- Main outer wall of a round countertop pet feeder, between its base and a sloping trim band. Heights are from the floor, radii from the vertical axis; bearings run anticlockwise from the right, with the front at -90°.
- Base: 305 mm across at the seam, height 69; its tongue stands inside, radius 151, up to 72.5.
- Band: seam plane falls 20° to the front and crosses the axis at 280. Outside radius there is 147 front, 122 rear. Band bosses, 6.2 mm, end at height 241 (radius 135.5, bearings -50° and -130°) and 314 (radius 110, 60° and 120°).
- An inner liner, flange 289 mm across at height 197, enters from below. It is screwed up at the front band bosses and at radius 132, 40° and 140°, height 268.
- Cooling air leaves at the rear, 125 mm wide, heights 65 to 112. Speaker at 50°, microphone at 127°, height 90.
- The feeder, at most 6 kg, is lifted by this wall. No screws or openings at the front.
- 10,000 a year.

A tall, closed visible wall with openings only at the back suits one ABS moulding. The core leaves downward, so the lower 78 mm is nearly straight with 0.6° of draft, and the skin then curves inward to meet the band.

The wall is 2.7 mm. At the band it is cut back 1.45 mm from outside, which leaves a 1.25 mm tongue. At the base the cut is on the inside, so a 1.15 mm lip hides the joint.

Four lugs with 2.5 mm floors carry the band. Each is pocketed from above to locate the band's boss, and a screw passes up through it. At the front the same screws also hold the liner, so no further bosses are needed there. Two ribbed bosses at the rear take its other screws.

Nineteen slots, 4.6 mm wide at 6.5 mm pitch, let the air out. Five more serve the speaker and three the microphone. All point straight back, so a single slide forms them.

The model, in build123d:

```python
"""Body shell."""

from functools import cache
from math import asin, cos, degrees, radians, sin, sqrt, tan
from build123d import *

WALL = 2.5
SHELL_WALL = 2.7
RIB = 1.5
DRAFT = 1
FINE = 0.6
BOSS, PILOT, CLEAR = 6.2, 2.4, 3.3  # for 2.9 mm thread-forming screws
RADIUS, SEAM, FOOT_H = 152.5, 69, 2
BARREL = 78
UPPER_ARCS = [(790, 9), (205, 31), (115, 80), (None, 90)]
LOWER_ARCS = [(78, 24), (30, 52), (49, 90)]
SEAM_GAP, LAP, LAP_PLAY, LAP_H, BAND_LAP = 0.4, 1.15, 0.3, 3.5, 2
TILT = 20
BAND_Z = 280


def polar(r, angle, centre=(0, 0)):
    return centre[0] + r * cos(radians(angle)), centre[1] + r * sin(radians(angle))


VENT_W, VENT_PITCH = 4.6, 6.5
FRONT_POSTS, FRONT_POST_R = (-50, -130), 135.5
REAR_POSTS, REAR_POST_R, REAR_POST_TOP = (40, 140), 132, 268
BAND_POSTS, BAND_POST_R = (60, 120), 110


def skin_arcs(way):
    """The arcs above (1) or below (-1) the seam, as (centre r, centre h, radius, first and last slope); h runs away from the seam."""
    arcs, a = UPPER_ARCS if way > 0 else LOWER_ARCS, radians(FINE)
    slopes = [a] + [radians(end) for _, end in arcs]
    straight = BARREL if way > 0 else SEAM - FOOT_H - sum(r * (sin(v) - sin(u)) for (r, _), u, v in zip(arcs, slopes, slopes[1:]))
    r, h, out = RADIUS - straight * tan(a), straight, []
    for (radius, _), a, b in zip(arcs, slopes, slopes[1:]):
        radius = radius or r / cos(a)
        cr, ch = r - radius * cos(a), h - radius * sin(a)
        out.append((cr, ch, radius, a, b))
        r, h = cr + radius * cos(b), ch + radius * sin(b)
    return out


def skin_at(z, inset=0):
    """Radius and slope (degrees) of the skin, that far inside it, at a height on its arcs."""
    h = abs(z - SEAM)
    cr, ch, radius, *_ = next(c for c in skin_arcs(1 if z > SEAM else -1) if h <= c[1] + (c[2] - inset) * sin(c[4]))
    slope = asin((h - ch) / (radius - inset))
    return cr + (radius - inset) * cos(slope), degrees(slope)


@cache
def skin(way, inset=0):
    """The solid inside the upper (1) or lower (-1) skin; it runs on 10 past the seam."""
    arcs = [[(cr + (r - inset) * cos(u), SEAM + way * (ch + (r - inset) * sin(u))) for u in (a, (a + b) / 2, b)] for cr, ch, r, a, b in skin_arcs(way)]
    first, last, cut = arcs[0][0], arcs[-1][2], SEAM - way * 10
    with BuildPart(mode=Mode.PRIVATE) as body:
        with BuildSketch(Plane.XZ):
            with BuildLine():
                Polyline((0, last[1]), (0, cut), (first[0] + abs(first[1] - cut) * tan(radians(FINE)), cut), first)
                for points in arcs:
                    ThreePointArc(*points)
                if way < 0:
                    Line(last, (0, last[1]))
            make_face()
        revolve(axis=Axis.Z)
    return body.part


def slant(z):
    return Plane((0, 0, z)).rotated((TILT, 0, 0))


def on_slant(z, y):
    return z + y * tan(radians(TILT))


def above(plane):
    return plane * Solid.make_box(500, 500, 300, Plane((-250, -250, 0)))


def pad_z(r, angle):
    """Height at which a boss of the band stands on its lug in the shell."""
    return round(on_slant(BAND_Z, polar(r, angle)[1])) - 1


REAR = Plane((0, 0, 0), (-1, 0, 0), (0, 1, 0))  # seen from behind
LUGS = [(FRONT_POST_R, a) for a in FRONT_POSTS] + [(BAND_POST_R, a) for a in BAND_POSTS]


def drafted(sketch, root, tip, draft=DRAFT, plane=Plane.XY):
    """The sketch, drawn from the level root to the level tip and narrowing by the draft."""
    solids = [Solid.extrude_taper(f, (0, 0, abs(tip - root)), draft) if draft else Solid.extrude(f, (0, 0, abs(tip - root))) for f in sketch.faces()]
    return [plane.offset(root) * (s if tip > root else s.mirror(Plane.XY)) for s in solids]


def feature(solids, mode=Mode.ADD, inside=None):
    add([s for solid in solids for s in (solid & inside).solids()] if inside else solids, mode=mode)


def cone(places, d0, z0, d1, z1, plane=Plane.XY, **how):
    (low, a), (high, b) = sorted([(z0, d0), (z1, d1)])
    solid = Solid.make_cylinder(a / 2, high - low) if a == b else Solid.make_cone(a / 2, b / 2, high - low)
    feature([plane * Pos(*p, low) * solid for p in places], **how)


def boss(places, d, root, tip, draft=FINE, **how):
    """Round bosses or cored pits of diameter d at the tip."""
    cone(places, d + 2 * abs(tip - root) * tan(radians(draft)), root, d, tip, **how)


def hole(places, d, z0, z1, **how):
    cone(places, d, z0, d, z1, mode=Mode.SUBTRACT, **how)


def lead_in(places, d, mouth, way, size=0.4, **how):
    cone(places, d + 2 * size, mouth, d - 0.4, mouth + way * (size + 0.2), mode=Mode.SUBTRACT, **how)


def pilot(places, mouth, end, d=PILOT):
    """Cored holes for thread-forming screws."""
    cone(places, d, mouth, d - 2 * abs(end - mouth) * tan(radians(FINE)), end, mode=Mode.SUBTRACT)
    lead_in(places, d, mouth, 1 if end > mouth else -1)


def strips(lines, width, round_ends=False):
    with BuildSketch(mode=Mode.PRIVATE) as outline:
        for a, b in lines:
            run = Vector(*b) - Vector(*a)
            with Locations(Pos(Vector(*a) + run / 2) * Rot(0, 0, -run.get_signed_angle(Vector(1, 0), Vector(0, 0, 1)))):
                SlotCenterToCenter(run.length, width) if round_ends else Rectangle(run.length, width)
    return outline.sketch


def ribs(lines, root, tip, t=RIB, round_ends=False, **how):
    """Ribs, or slots, that are t thick at the tip."""
    width = t + 2 * abs(tip - root) * tan(radians(FINE))
    feature([s for line in lines for s in drafted(strips([line], width, round_ends), root, tip, FINE)], **how)


def vents(xs, z0, z1):
    """Slots through the rear wall, drawn toward the rear slide."""
    slot = drafted(strips([((0, z0), (0, z1))], VENT_W, True), 2, -16, FINE, REAR)[0]
    feature([Pos(x, sqrt(RADIUS**2 - x**2)) * slot for x in xs], Mode.SUBTRACT)


with BuildPart() as shell:
    add(skin(1))
    add(skin(1, SHELL_WALL), mode=Mode.SUBTRACT)
    wall = skin(1, 1.7)
    # Lugs for the band and bosses for the liner
    for r, a in LUGS:
        ribs([(polar(r, a), polar(r + 20, a))], pad_z(r, a) + 14, pad_z(r, a) - WALL, 10.2, True, inside=wall)
    posts = [polar(REAR_POST_R, a) for a in REAR_POSTS]
    boss(posts, BOSS, REAR_POST_TOP + 34, REAR_POST_TOP, inside=wall)
    ribs([(polar(REAR_POST_R, a), polar(REAR_POST_R + 12, a)) for a in REAR_POSTS], REAR_POST_TOP + 16, REAR_POST_TOP + 2, inside=wall)
    pilot(posts, REAR_POST_TOP, REAR_POST_TOP + 14)
    # Laps for the band and the base
    split(bisect_by=slant(BAND_Z + BAND_LAP), keep=Keep.BOTTOM)
    add(above(slant(BAND_Z - SEAM_GAP / 2)) - skin(1, LAP + LAP_PLAY), mode=Mode.SUBTRACT)
    split(bisect_by=Plane.XY.offset(SEAM + SEAM_GAP / 2), keep=Keep.TOP)
    boss([(0, 0)], 2 * (RADIUS - LAP) - 0.1, SEAM, SEAM + LAP_H, mode=Mode.SUBTRACT)
    for r, a in LUGS:
        z = pad_z(r, a)
        ribs([(polar(r, a), polar(max(skin_at(z + 8, SHELL_WALL)[0] - 4.3, r + 0.5), a))], z + 12, z, BOSS + 0.3, True, mode=Mode.SUBTRACT)
        hole([polar(r, a)], CLEAR, z - WALL, z)
    # Air outlet, and the slots of the speaker and the microphone
    vents([k * VENT_PITCH for k in range(-9, 10)], 78, 109)
    vents([k * VENT_PITCH for k in (-14, -13, -12, 12, 13, 14, 15, 16)], 78, 102)

result = shell.part
```
